Half of the tail of an underwater robot's flooded skin, to a given outer surface, is wanted 30 times a year. Coordinates run to starboard, aft and up from the keel under the hull's middle. On the centreline it is bonded to the other half, whose 4 mm pegs stand out 5 mm at (320, 15), (366, 30) and (379, 130), aft and up. It is screwed to a post's face, 335 aft, at (73, 55) and (97, 133), starboard and up, and down to a frame, top at 143, at (79, 367). A thruster's 82 mm mouth is centred at (150, 353, 102), and draws water from aft and inboard, 40 degrees off the hull's length. A 19 mm tether plug passes out on the centreline at height 152. A 26 mm charging cap at height 72 must be unscrewed by hand from outside. The deck laps 11 mm over its top, out to 378 aft on the centreline, and a deck catch hooks on at (37, 356). The side's skin ends 1 mm ahead of it, at a straight line 308 aft from the centreline to (129, 308), then at an arc from there through (190, 337) to (262, 348), starboard and aft.

The thruster decides most of the shape. A tunnel with 3 mm walls leads from a wide, low opening in the skin to an 81 x 80 mm end that stops 1.5 mm short of the thruster, so the two never touch. Sintered PA12 makes tunnel, skin and screw bosses in one piece without a mould.

On the centreline the half has half of each opening. The tether gets a 20 mm hole. The charging port is 68 x 78 mm over both halves, which leaves at least 19 mm for fingers all round the cap. Four slots beside it let water in and out.

The middle peg's socket is round, with 0.3 mm of play. The other two are drawn out toward it by 0.4 and 0.8 mm, so small errors in length don't jam the joint. The post screws' heads sit 5 mm from the post, at the bottom of 8.5 mm bores, so a 16 mm screw has 11 mm in it.

The part in CadQuery (millimetres):

```python
"""Starboard stern. Here x runs to port, so the part lies at negative x; y is aft and z up from the keel, as in the brief."""

import math
import cadquery as cq
from cadquery import Vector

TOP, WALL, HULL_SECTIONS, SEAM_GAP = 167, 3, 40, 1
HULL_FORE = [
    [(0, 370, TOP), (45, 369, TOP), (76, 362, TOP), (96, 350, TOP), (113, 334, TOP), (125, 319, TOP), (141, 294, TOP), (163, 248, TOP), (178, 205, TOP), (184, 155, TOP), (184, 70, TOP)],
    [(0, 381, TOP), (45, 381, TOP), (78, 378, TOP), (105, 371, TOP), (128, 355, TOP), (145, 338, TOP), (163, 310, TOP), (185, 258, TOP), (197, 208, TOP), (201, 155, TOP), (201, 70, TOP)],
    [(0, 391, TOP), (48, 391, TOP), (72, 390, 166), (122, 416, 141), (170, 443, 117), (188, 421, 124), (209, 355, 145), (236, 280, 148), (220, 215, 154), (215, 160, 156), (215, 70, 156)],
    [(0, 390, 157), (48, 390, 157), (72, 388, 156), (122, 415, 135), (173, 446, 111), (195, 426, 113), (229, 355, 124), (259, 283, 126), (224, 222, 139), (211, 160, 148), (212, 70, 148)],
    [(0, 380, 102), (48, 380, 102), (78, 372, 102), (122, 399, 102), (174, 446, 102), (197, 426, 102), (231, 355, 100), (261, 283, 100), (218, 225, 100), (205, 160, 100), (205, 70, 100)],
    [(0, 389, 48), (48, 389, 49), (78, 386, 53), (122, 409, 68), (173, 444, 90), (195, 424, 88), (226, 355, 72), (251, 283, 74), (214, 222, 66), (208, 160, 56), (208, 70, 54)],
    [(0, 390, 38), (48, 390, 39), (78, 387, 43), (122, 409, 58), (168, 438, 80), (188, 418, 74), (208, 352, 50), (226, 280, 48), (202, 215, 38), (200, 160, 28), (202, 70, 24)],
    [(0, 345, 18), (45, 345, 18), (75, 342, 20), (105, 342, 28), (133, 345, 36), (152, 335, 37), (168, 300, 31), (180, 245, 22), (178, 200, 14), (176, 155, 9), (178, 70, 7)],
    [(0, 280, 0), (36, 280, 0), (58, 278, 0), (80, 272, 0), (98, 264, 0), (111, 252, 0), (124, 235, 0), (136, 205, 0), (143, 175, 0), (146, 140, 0), (146, 70, 0)],
    [(0, 240, 0), (28, 240, 0), (45, 238, 0), (60, 234, 0), (74, 228, 0), (85, 219, 0), (95, 205, 0), (104, 185, 0), (110, 162, 0), (113, 132, 0), (113, 70, 0)]]
HAUNCH = {(1, 7): (10, 10, 0), (2, 6): (10, 0, 8), (2, 7): (28, 12, 8), (2, 8): (0, 0, 3), (3, 6): (6, 0, 10), (3, 7): (16, 14, 16), (4, 7): (4, 16, 18),
          (5, 6): (-4, 0, 0), (5, 7): (-26, 14, 12), (5, 8): (-12, 0, 6), (6, 6): (-8, 0, 0), (6, 7): (-32, 8, 4), (6, 8): (-20, 0, 4), (6, 9): (-6, 0, 2), (7, 0): (0, 6, -4), (7, 1): (0, 6, -4), (7, 7): (-22, 0, 0), (7, 8): (-20, 0, 0), (7, 9): (-8, 0, 0)}
SEAM = [(129, 308), (190, 337), (262, 348)]  # arc between the nose or stern and a side shell
DECK_EDGE = [(0, 378), (40, 377), (88, 352), (130, 312), (156, 262), (174, 215), (179, 184), (203, 168), (223, 136), (223, 98), (205, 68), (191, 48), (191, 20)]
BOND_LINE = 0.1
PEG, PEG_BOSS, PEG_PLAY = (4, 5), (10, 14), 0.3  # diameter and length; three pegs locate each bonded joint
PEG_SLIDE = 0.004  # the middle peg's socket is round; the others are drawn out toward it, by this share of their distance either way
END_PEGS = [(320, 15), (366, 30), (379, 130)]
DECK_LAP = 11
DECK_RIM_UNDER = [(-1.5, -4), (5.9, 1.4), (11, 3.9), (16, 5)]
DECK_UNDER = TOP + DECK_RIM_UNDER[-1][1]
CATCHES = [(37, 356, 74), (158, 205, 15)]
CATCH_ARM = (1.8, 18, 20)
CATCH_PLAY = 0.5
BARB = 2
BARB_SLOPE = 30
KEEPER = (9, 22)
TUNNEL_ANGLE, TUNNEL_AT = 40, (108, 404)
THRUST_Z, NOZZLE_AT, DUCT_GAP = 102, 66, 1.5  # height of every thruster's pad; a level nozzle's face, along its tunnel; the least room between a thruster and the fairing
CHEEK = [(-50, 19, -3, 55, 28), (0, 16, -3, 53, 29), (35, 7, -1, 45, 35), (NOZZLE_AT - DUCT_GAP, 0, 0, 40.5, 40)]
STERN_PORT, STERN_PORT_Z, STERN_SLOT, STERN_SLOT_PITCH = (68, 78, 20), 79, (22, 6), (104, 16)  # the port leaves 19 or more for fingers all round the charging connector's cap
BROW_SCREW = (79, 367)
BROW_SEAT = 14.5
TETHER_Z = 152
TETHER_PORT = 20
CHASSIS_Z, CHASSIS_T, FRAME_Z, SHEET = 38, 10, 140, 3.04
FLOOR = CHASSIS_Z + CHASSIS_T
FRAME_TOP = FRAME_Z + SHEET
POST_X = 85
POST_Y = 329
POST_T = 12
POST_FACE = (-12, 7)
CLEAR_4 = 4.5
BATTERY_Z = 86


def rod(start, end, d):
    start, end = Vector(start), Vector(end)
    return cq.Solid.makeCylinder(d / 2, (end - start).Length, start, end - start)


def knots(count):
    return [0] * 3 + list(range(count - 2)) + [count - 3] * 3


def blend(points, t):
    """The point at t on the cubic B-spline of these control points."""
    u, k = knots(len(points)), min(int(t), len(points) - 4) + 3
    d = list(points[k - 3:k + 1])
    for r in (1, 2, 3):
        for j in range(3, r - 1, -1):
            d[j] = d[j - 1] + (d[j] - d[j - 1]) * ((t - u[j + k - 3]) / (u[j + 1 + k - r] - u[j + k - 3]))
    return d[3]


def ring(half):
    """A closed curve from the control points of its port half."""
    edges = []
    for s in (1, -1):
        points = [Vector(s * p.x, p.y, p.z) for p in half]
        steps = [float(t) for t in range(len(points) - 2)]
        ends = [(points[1] - points[0]) * 3, (points[-1] - points[-2]) * 3]
        edges.append(cq.Edge.makeSpline([blend(points, t) for t in steps], tangents=ends, parameters=steps, scale=False))
    return cq.Wire.assembleEdges(edges)


def hull(depth=0):
    """The hull's body, that far under the skin."""
    net = [[Vector(x, -y, z) for x, y, z in row] + [Vector(p) + Vector(HAUNCH.get((i, j), (0, 0, 0))) for j, p in reversed(list(enumerate(row)))] for i, row in enumerate(HULL_FORE)]
    spans, columns, rows = len(net) - 3, list(zip(*net)), []
    row = lambda t: [blend(c, min(max(t, 0), spans)) for c in columns]
    fine = [row(spans * k / 140) for k in range(141)]
    run = [0]
    for a, b in zip(fine, fine[1:]):
        run.append(run[-1] + math.hypot(*((q - p).Length for p, q in zip(a, b))))
    for k in range(HULL_SECTIONS + 1):
        far = run[-1] * k / HULL_SECTIONS
        i = min(sum(r <= far for r in run), 140) - 1
        t = spans * (i + (far - run[i]) / (run[i + 1] - run[i])) / 140
        here, above, below = row(t), row(t - 0.3), row(t + 0.3)
        along = [Vector(1, 0, 0), *(b - a for a, b in zip(here, here[2:])), Vector(-1, 0, 0)]
        if k in (0, HULL_SECTIONS):
            inward = [Vector(0, 0, 1 if k else -1)] * len(here)
        else:
            inward = [a.cross(q - p).normalized() for a, p, q in zip(along, above, below)]
        rows.append(ring([p + n * depth for p, n in zip(here, inward)]))
    return cq.Solid.makeLoft(rows)


def deck_ring(inset, z):
    """The level curve that far inside the deck's edge."""
    half = [Vector(x, y, z) for x, y in [(x, -y) for x, y in DECK_EDGE] + DECK_EDGE[::-1]]
    along = [Vector(1, 0, 0), *(b - a for a, b in zip(half, half[2:])), Vector(-1, 0, 0)]
    return ring([p + Vector(-a.y, a.x, 0).normalized() * inset for p, a in zip(half, along)])


def hatchway():
    """The opening in the hull that the deck covers."""
    return cq.Solid.extrudeLinear(deck_ring(DECK_LAP, TOP - 9), [], Vector(0, 0, 20))


def tunnel(sections, wall=0, past=(0, 0)):
    """A slanted tunnel, which runs from the cheek to the flank."""
    sin, cos = math.sin(math.radians(TUNNEL_ANGLE)), math.cos(math.radians(TUNNEL_ANGLE))
    way, outward = Vector(sin, -cos, 0), Vector(cos, sin, 0)
    shifts = [past[0], *[0] * (len(sections) - 2), past[1]]
    wires = []
    for (s, out, up, w, h), more in zip(sections, shifts):
        center = Vector(*TUNNEL_AT, THRUST_Z + up) + way * (s + more) + outward * out
        wires.append(cq.Wire.makeEllipse(w + wall, h + wall, center, way, outward))
    return cq.Solid.makeLoft(wires)


def end_zone(gap):
    """All that lies beyond the seam round the stern, to port of the bond line."""
    first, middle, last = [(x, y + gap) for x, y in SEAM]
    return (
        cq.Workplane("XY", origin=(0, 0, -10))
        .moveTo(BOND_LINE / 2, first[1])
        .lineTo(*first)
        .threePointArc(middle, last)
        .lineTo(300, last[1])
        .lineTo(300, 460)
        .lineTo(BOND_LINE / 2, 460)
        .close()
        .extrude(TOP + 20)
    )


def face_screws():
    """Where the screws through the stern meet the port post."""
    return [Vector(POST_X + k * POST_FACE[0], POST_Y + POST_T / 2, z) for k, z in ((1, FLOOR + POST_FACE[1]), (-1, FRAME_Z - POST_FACE[1]))]


def top_well(x, y, seat):
    """Boss and counterbore of an M4 screw that goes down into a frame."""
    return rod((x, y, FRAME_TOP), (x, y, TOP + 5), 13), [rod((x, y, seat), (x, y, TOP + 6), 9), rod((x, y, FRAME_TOP - 0.1), (x, y, TOP), CLEAR_4)]


def on_barb(x):
    """The point of the sloping face on which a catch and its keeper meet, that far outside the keeper's face."""
    return x, -CATCH_ARM[2] - x * math.tan(math.radians(BARB_SLOPE))


def keeper():
    """It hangs from the hatchway's edge, and its upper corner leads the barb in."""
    x, y, heading = CATCHES[0]
    cos, sin = math.cos(math.radians(heading)), math.sin(math.radians(heading))
    (deep, wide), top, (toe, low) = KEEPER, TOP - 1 - DECK_UNDER, on_barb(BARB + CATCH_PLAY)
    return (
        cq.Workplane(cq.Plane((x, y, DECK_UNDER), (cos, sin, 0), (sin, -cos, 0)))
        .polyline([on_barb(0), (toe, low), (deep / 2, low), (deep, top - WALL), (deep, top), (toe, top), (0, top - 2 * toe)])
        .close()
        .extrude(wide / 2, both=True)
    )


out, way = Vector(0, 1, 0), Vector(1, 0, 0)
pegs = [Vector(0, y, z) for y, z in END_PEGS]
boss, bores = top_well(*BROW_SCREW, FRAME_TOP + BROW_SEAT)

# the room inside the shell, less the pads round its openings
room = cq.Workplane(obj=hull(WALL)).intersect(cq.Workplane("XY").box(600, 160, 200).translate((0, 380, 90)))
pads = [
    tunnel(CHEEK, WALL),
    *(rod(p, p + out * 95, 13) for p in face_screws()),
    boss,
    *(rod(p - way * (PEG_BOSS[1] / 2), p + way * (PEG_BOSS[1] / 2), PEG_BOSS[0]) for p in pegs),
    rod((0, 380, TETHER_Z), (0, 400, TETHER_Z), TETHER_PORT + 2 * WALL),
]
for pad in pads:
    room = room.cut(pad)

# the port half of the stern: a cheek tunnel, two screws into the post and one into the frame
part = (
    cq.Workplane(obj=hull())
    .intersect(end_zone(SEAM_GAP))
    .cut(room)
    .cut(hatchway())
    .cut(tunnel(CHEEK, past=(-1, 0.3)))
    .union(keeper())
)
for p in face_screws():
    part = part.cut(rod(p + out * 5, p + out * 100, 8.5)).cut(rod(p - out, p + out * 6, CLEAR_4))
for bore in bores:
    part = part.cut(bore)

# tether, charging port and slots
width, height, corner = STERN_PORT
port = cq.Workplane("XZ", origin=(0, 370, STERN_PORT_Z)).rect(width, height).extrude(-30).edges("|Y").fillet(corner)
slots = cq.Workplane("XZ", origin=(0, 370, BATTERY_Z)).rarray(*STERN_SLOT_PITCH, 2, 4).slot2D(*STERN_SLOT).extrude(-30)
part = part.cut(rod((0, 370, TETHER_Z), (0, 400, TETHER_Z), TETHER_PORT)).cut(port).cut(slots)

# peg sockets
d, length = PEG
first, datum, last = pegs
part = part.cut(rod(datum - way, datum + way * (length + 0.5), d + PEG_PLAY))
for p in (first, last):
    slide = round(2 * PEG_SLIDE * (datum - p).Length, 1)
    socket = cq.Workplane(cq.Plane(p - way, datum - p, way)).slot2D(slide + d + PEG_PLAY, d + PEG_PLAY).extrude(length + 1.5)
    part = part.cut(socket)

result = part.mirror("YZ")
```
